Our toy robot rides on driven wheels at the heel of each shoe and on an idler under the toes. You have the idler. It turns on a fixed steel pin, 2 mm in diameter, that lies across the shoe 6 mm above the floor. Measured from the middle of the pin, the shoe's thrust faces stand at 7.25 mm on each side. The slot in the sole is centred under the pin. Fore and aft it is 12.5 mm long at the middle and narrows to 11.7 mm at the thrust faces; its upper edge is at most 4 mm above the floor.

It rolls at up to 0.2 m/s indoors, through dust and hair, and nobody will ever oil it. It also gets dragged sideways when the robot turns on the spot. The worst load is the whole robot tipped onto one idler, 10 N. There are two in each robot, so 200,000 a year.

The pin's height fixes the diameter at 12 mm. The slot is tightest at the roller's ends, where the radius is 5.88 mm. At the slot's upper edge, 2 mm below the pin, the roller measures 2 × √(5.88² − 2²) = 11.1 mm fore and aft there, which leaves at least 0.3 mm to each end of the sole's slot. A length of 14 mm leaves 0.25 mm at each thrust face.

Acetal runs dry on steel, and at this number it is injection moulded. The mould parts at mid-length, and each half tapers by 1°, from 12 mm to about 11.8 at the ends. So the roller touches the floor near its middle, which also lets it scrub round more easily in a turn.

The bore is 2.12 mm at the middle and opens slightly toward both ends, for the core pins. Even if only 5 mm of it bears, 10 N / (2 × 5) is 1 MPa.

A solid roller would sink as it cools. Both ends are therefore cored out, leaving a rim of 1.6 to 1.8 mm, a 5 mm hub and a 2 mm web under the line of contact.

CAD program (CadQuery, mm):

```python
"""Toe roller."""

import math
import cadquery as cq

DRAFT = 0.6
AXLE_D = 2
ROLLER_D = 12
ROLLER_W = 14


def lean(height, degrees=DRAFT):
    return abs(height) * math.tan(math.radians(degrees))


end = ROLLER_W / 2
bore_r = (AXLE_D + 0.12) / 2
groove_r = (ROLLER_D - 3.6) / 2
hub_r = 5 / 2

roller = (
    cq.Workplane("XZ")
    .polyline([
        (bore_r, 0),
        (ROLLER_D / 2, 0),
        (ROLLER_D / 2 - lean(end, 1), end),
        (groove_r + lean(end - 1, 1), end),
        (groove_r, 1),
        (hub_r, 1),
        (hub_r - lean(end - 1, 1), end),
        (bore_r + lean(end), end),
    ])
    .close()
    .revolve(360, (0, 0, 0), (0, 1, 0))
    .mirror("XY", union=True)
)

result = roller
```
